This is the rear end wall of an equipment box on a mower's deck. It holds up the box's cover and one end of an oil cooler. We need 150 a year.

Datum: the wall's rear face, the box's inner edge and the deck's top. The deck has 6.6 mm holes, 25 and 112 mm out from the inner edge and 18 forward; they are reached only from below. The cover's inner faces lie 267.5 mm up and 213.5 mm out. Its 6.6 mm holes are 18 mm forward: in the top at 25 and 150 out, in the side at 115 and 247 up. The cover comes off for service with one spanner.

The cooler's end bears on the wall's front face, with M6 threads 177.5 mm out, 121 and 211 up. Cooler and fan weigh 3.2 kg and rest half on this wall. Allow 80 N for shocks. The place is wet and dusty.

The wall has to meet three surfaces at right angles: deck, cover top and cover side. One folded sheet does that, with a 28 mm flange at each of the three edges, all pointing forward. The flanges also stiffen the sheet where the cooler hangs.

It is 2.5 mm S235, thick enough to carry weld nuts and 80 N from the cooler. Nuts sit on the inside of the flanges, since nobody can hold a spanner there once the cover is on or the deck bolts go in from below.

The three flanges stop short of each other, so the brake can fold each without a corner to notch or weld. The foot is 163 mm long. Above a step 98 mm up, the wall widens to the full 213.5, and there it takes the cooler's two bolts through 6.6 mm holes. It is tumbled, then coated with its nuts.

The part in build123d (millimetres):

```python
"""Cooler wall: x runs outward from the inner edge, y up from the deck's top, z forward from the rear face."""

import math
from build123d import *

UP = (Align.CENTER, Align.CENTER, Align.MIN)
CLEAR = {4: 4.5, 6: 6.6, 8: 9, 10: 11, 12: 13}
TUBE = 50
TUBE_Z = 160
DECK_T = 4
TUBE_TOP = TUBE_Z + TUBE / 2
DECK_Z = TUBE_TOP + DECK_T
COOLER_YZ = (325, 350)
COOLER = (267, 190, 45)
COOLER_BOLT_ZS = (310, 400)
PIPE_Y = -343
MANIFOLD_ZS = (240, 275, 310, 428)
MANIFOLD_BOLTS = ((9, 350), (-9, 385))
BOX_W = 215
BOX_TOP = 458
BOX_LOW = 285
BOX_T = 1.5
WALL_T = 2.5
WALL_FLANGE = 28
BOX_YS = (-195, 125)
BOX_SCREW_X, BOX_SIDE_ZS, BOX_TOP_YS, BOX_FOOT_YS = 18, (304, 436), (25, 150), (25, 112)
RELAY_AT, RELAY_BOLTS = (160, 180), (-58, 58)  # for another wall, which carries relays; not used here


def aim(at, way, x=None):
    """A place whose z axis points along way."""
    return Plane(at, x_dir=x, z_dir=way).location


def corners(points, radii, close):
    """Lines through the points, with an arc of that radius at each corner."""
    points, runs = [Vector(*p) for p in points], []
    for k, (p, r) in enumerate(zip(points, radii)):
        if r and (close or 0 < k < len(points) - 1):
            a, b = (points[k - 1] - p).normalized(), (points[(k + 1) % len(points)] - p).normalized()
            half = math.radians(a.get_angle(b)) / 2
            runs.append([p + a * (r / math.tan(half)), p + (a + b).normalized() * (r / math.sin(half) - r), p + b * (r / math.tan(half))])
        else:
            runs.append([p])
    edges = []
    for k, run in enumerate(runs):
        if len(run) == 3:
            edges.append(Edge.make_three_point_arc(*run))
        if (close or k < len(runs) - 1) and (run[-1] - runs[(k + 1) % len(runs)][0]).length > 1e-6:
            edges.append(Edge.make_line(run[-1], runs[(k + 1) % len(runs)][0]))
    return Wire(edges)


def outline(*points):
    """A face through (x, y) or (x, y, corner radius)."""
    face = Face(corners([p[:2] for p in points], [p[2] if len(p) > 2 else 0 for p in points], True))
    return face if face.normal_at().Z > 0 else -face


def folded(points, t, r):
    """The section of a bent sheet: the metal lies left of the line through the points; r is the inner radius."""
    points = [Vector(*p) for p in points]
    ways = [(b - a).normalized() for a, b in zip(points, points[1:])]
    near, far = [], []
    for p, a, b in zip(points, [ways[0], *ways], [*ways, ways[-1]]):
        turn, q = a.cross(b).Z, p + Vector(0, 0, 1).cross(a + b) * (t / (1 + a.dot(b)))
        radii = (0, 0) if abs(turn) < 1e-9 else (r + t, r) if turn > 0 else (r, r + t)
        near.append((p.X, p.Y, radii[0]))
        far.append((q.X, q.Y, radii[1]))
    return outline(*near, *far[::-1])


COOLER_Y = COOLER_YZ[0] - COOLER[2] / 2
hand = 1
carries = "cooler"

wide, high, step, reach = BOX_W - BOX_T, BOX_TOP - BOX_T - DECK_Z, BOX_LOW - DECK_Z + 2, 2 * WALL_T
narrow, pipes = 163, BOX_YS[0] - PIPE_Y
notch = MANIFOLD_ZS[2] - DECK_Z + 17
waist = [(pipes - 17, reach), (pipes - 17, notch, 10), (pipes + 17, notch, 10), (pipes + 17, step)] if carries == "manifold" else [(narrow, reach), (narrow, step - 12), (narrow + 12, step)]
with BuildPart() as wall:
    with BuildSketch():
        add(outline((0, reach), *waist, (wide - reach, step), (wide - reach, high - 10), (wide - 10, high - reach), (0, high - reach)))
        if carries == "manifold":
            with Locations((pipes, -DECK_Z)):
                with Locations((0, MANIFOLD_ZS[3])):
                    Circle(16.5, mode=Mode.SUBTRACT)
                with Locations(*[(-y, z) for y, z in MANIFOLD_BOLTS]):
                    Circle(CLEAR[6] / 2, mode=Mode.SUBTRACT)
        elif carries == "relays":
            with Locations(*[(RELAY_AT[0], RELAY_AT[1] + y) for y in RELAY_BOLTS]):
                Circle(CLEAR[6] / 2, mode=Mode.SUBTRACT)
        elif carries == "cooler":
            with Locations(*[(COOLER_Y - BOX_YS[1], z - DECK_Z) for z in COOLER_BOLT_ZS]):
                Circle(CLEAR[6] / 2, mode=Mode.SUBTRACT)
    extrude(amount=WALL_T)
    foot = Plane.YZ * folded([(0, WALL_FLANGE), (0, 0), (reach + 1, 0)], WALL_T, WALL_T)
    extrude(foot, amount=waist[0][0])
    top = Plane.YZ * folded([(high - reach - 1, 0), (high, 0), (high, WALL_FLANGE)], WALL_T, WALL_T)
    extrude(top, amount=wide - 10)
    side = Plane.XZ.offset(10 - high) * folded([(wide - reach - 1, 0), (wide, 0), (wide, WALL_FLANGE)], WALL_T, WALL_T)
    extrude(side, amount=high - 10 - step, dir=(0, -1, 0))
    with Locations(*[aim((x, 0, BOX_SCREW_X), (0, 1, 0)) for x in BOX_FOOT_YS]):
        Cylinder(CLEAR[6] / 2, WALL_T, align=UP, mode=Mode.SUBTRACT)
    with Locations(*[aim((x, high, BOX_SCREW_X), (0, -1, 0)) for x in BOX_TOP_YS], *[aim((wide, z - DECK_Z, BOX_SCREW_X), (-1, 0, 0)) for z in BOX_SIDE_ZS]):
        Cylinder(CLEAR[6] / 2, WALL_T, align=UP, mode=Mode.SUBTRACT)
    if hand < 0:
        mirror(about=Plane.XY, mode=Mode.REPLACE)

result = wall.part
```
